When a vacuum gate valve locks, this plate backs up the sealing gate by bearing on a flat ring in the housing, 75.5 to 84 mm in radius, at z = 13.5 mm from the middle plane. It is pushed there by eighteen 8 mm balls with centres at z = 3.56, which start on a 64 mm radius about x = 6.5 (port axis as datum, shaft toward +X), at ±21, 30, 42, 58, 79, 101, 122, 145 and 168°, and move 13 mm toward −X in a carrier whose face is at z = 5.1; the total load reaches 4.9 kN, and unlocked the plate must clear the ring by 1 mm. A leaf spring with four M4 screws at 15 mm pitch holds it at x = 32, z = 0.2, and an M5 nut with a 10 mm washer, at x = 55 to 61 on the shaft, must be fitted through it, all in high vacuum.

The plate slides, carries balls and sits in vacuum, so it is bare 6061-T6, turned to a disc and then milled. It is 166 mm across, which covers the bearing ring nearly to its edge.

Each ball has a round-bottomed track that starts 2.36 mm deep, rises 1.30 mm along an 11 mm curve and ends in a 3 mm flat. After 13 mm the ball is 2 mm onto the flat, so the load no longer pushes the carrier back. With 7 mm thickness, 5.9 mm of metal remains behind a locked ball. At rest the plate stands 1.3 mm off the ring.

A ledge 5 mm high carries the spring, and the screws are countersunk so that nothing stands out of the outer face. The nut goes in through a 36 x 22 mm oblong window. The plate need not seal, so two 35 mm round windows can take out another 36 g.

The model, in FreeCAD:

```python
"""Counter plate. Its inner face is on z = 0 and its outer face at z = -7, so z points toward the gate: z here is 5.2 less the brief's z. x is the brief's."""

import math
import FreeCAD as App
import Part
from FreeCAD import Vector

SEAT_Z = 13.5
PLATE_R, GATE_T, COUNTER_T, PLATE_EDGE, GAP = 83, 6, 7, 0.5, 10.4
WINDOW_D, WINDOW_X, WINDOW_Y = 35, -16, 27.5
OBLONG_X, OBLONG_W, OBLONG_L = 50, 22, 36
COUNTER_ROW_X = 32
ROW_PITCH = 15
ROW_SCREWS = 4
BAR_W = 12
BAR_L = 56
LEDGE_H = 5
LEDGE_ROUND = 2
BALL_D, BALL_R, BALL_ANGLES = 8, 64, (21, 30, 42, 58, 79, 101, 122, 145, 168)  # closer toward the shaft, so that the locked balls share the load evenly
RAMP_L, FLAT_L, SEAT_GAP = 11, 3, 0.12  # ball tracks, and what the locked gate stands off its seat while the counter plate bears on its own; seats and flats are held to 0.03
SHUT_X = 336
HANDLE_X = 349
M4_CLEAR, M4_SINK = 4.5, 9  # holes for ISO 10642 M4
LOCK = HANDLE_X - SHUT_X
GATE_LIFT, COUNTER_LIFT = SEAT_Z - GAP / 2 - GATE_T - SEAT_GAP, SEAT_Z - GAP / 2 - COUNTER_T
FLAT_DEEP = BALL_D - (GAP + GATE_LIFT + COUNTER_LIFT) / 2
GUIDE_X = LOCK / 2
ROW = [(k - (ROW_SCREWS - 1) / 2) * ROW_PITCH for k in range(ROW_SCREWS)]
SOCKETS = [(GUIDE_X + BALL_R * math.cos(math.radians(a)), side * BALL_R * math.sin(math.radians(a))) for side in (1, -1) for a in BALL_ANGLES]


def ball_track(lift):
    """From the ball at rest, a curved ramp that runs out into a flat: the locked gate puts no load on the shaft."""
    r = BALL_D / 2
    y_axis = Vector(0, 1, 0)
    flat_start = Vector(-RAMP_L - FLAT_L, 0, lift)
    ramp_start = Vector(-RAMP_L, 0, lift)
    ramp_r = (RAMP_L**2 + lift**2) / (2 * lift)
    ramp_centre = ramp_start - Vector(0, 0, ramp_r)
    slope = math.degrees(2 * math.atan(lift / RAMP_L))

    # the lower half of the ball's section is enough: its centre stays above the plate
    left, right = flat_start - Vector(0, r, 0), flat_start + Vector(0, r, 0)
    section = Part.Face(Part.Wire([
        Part.Arc(left, flat_start - Vector(0, 0, r), right).toShape(),
        Part.LineSegment(right, left).toShape(),
    ]))
    ramp_section = section.translated(Vector(FLAT_L, 0, 0))
    rest_section = ramp_section.rotated(ramp_centre, y_axis, slope)

    flat = section.extrude(Vector(FLAT_L, 0, 0))
    ramp = ramp_section.revolve(ramp_centre, y_axis, slope)
    flat_end = section.revolve(flat_start, y_axis, 90)
    rest_end = rest_section.revolve(Vector(0, 0, 0), -y_axis, 90)
    return flat.multiFuse([ramp, flat_end, rest_end])


def locking_plate(thick, lift, row_x):
    """A disc with a ledge for the leaf spring and a track for each ball."""
    disc = Part.makeCylinder(PLATE_R, thick, Vector(0, 0, -thick))
    disc = disc.makeChamfer(PLATE_EDGE, [e for e in disc.Edges if isinstance(e.Curve, Part.Circle)])

    ledge = Part.makeBox(BAR_W, BAR_L, LEDGE_H, Vector(row_x - BAR_W / 2, -BAR_L / 2, 0))
    uprights = [e for e in ledge.Edges if e.BoundBox.ZLength > LEDGE_H / 2]
    ledge = ledge.makeFillet(LEDGE_ROUND, uprights)

    track = ball_track(lift)
    tracks = [track.translated(Vector(x, y, BALL_D / 2 - FLAT_DEEP - lift)) for x, y in SOCKETS]
    return disc.fuse(ledge).removeSplitter().cut(tracks)


def oblong(x, width, length, thick):
    """A slot along y, from the top of the plate down."""
    r = width / 2
    y = length / 2 - r
    wire = Part.Wire([
        Part.LineSegment(Vector(x + r, -y, 0), Vector(x + r, y, 0)).toShape(),
        Part.Arc(Vector(x + r, y, 0), Vector(x, y + r, 0), Vector(x - r, y, 0)).toShape(),
        Part.LineSegment(Vector(x - r, y, 0), Vector(x - r, -y, 0)).toShape(),
        Part.Arc(Vector(x - r, -y, 0), Vector(x, -y - r, 0), Vector(x + r, -y, 0)).toShape(),
    ])
    return Part.Face(wire).extrude(Vector(0, 0, -thick))


plate = locking_plate(COUNTER_T, COUNTER_LIFT, COUNTER_ROW_X)

openings = [Part.makeCylinder(WINDOW_D / 2, COUNTER_T, Vector(WINDOW_X, y, -COUNTER_T)) for y in (WINDOW_Y, -WINDOW_Y)]
openings.append(oblong(OBLONG_X, OBLONG_W, OBLONG_L, COUNTER_T))
plate = plate.cut(openings)

screw_holes = []
for y in ROW:
    base = Vector(COUNTER_ROW_X, y, -COUNTER_T)
    hole = Part.makeCylinder(M4_CLEAR / 2, COUNTER_T + LEDGE_H, base)
    sink = Part.makeCone(M4_SINK / 2, M4_CLEAR / 2, (M4_SINK - M4_CLEAR) / 2, base)
    screw_holes.append(hole.fuse(sink))
plate = plate.cut(screw_holes)

result = plate
Part.show(result)
```
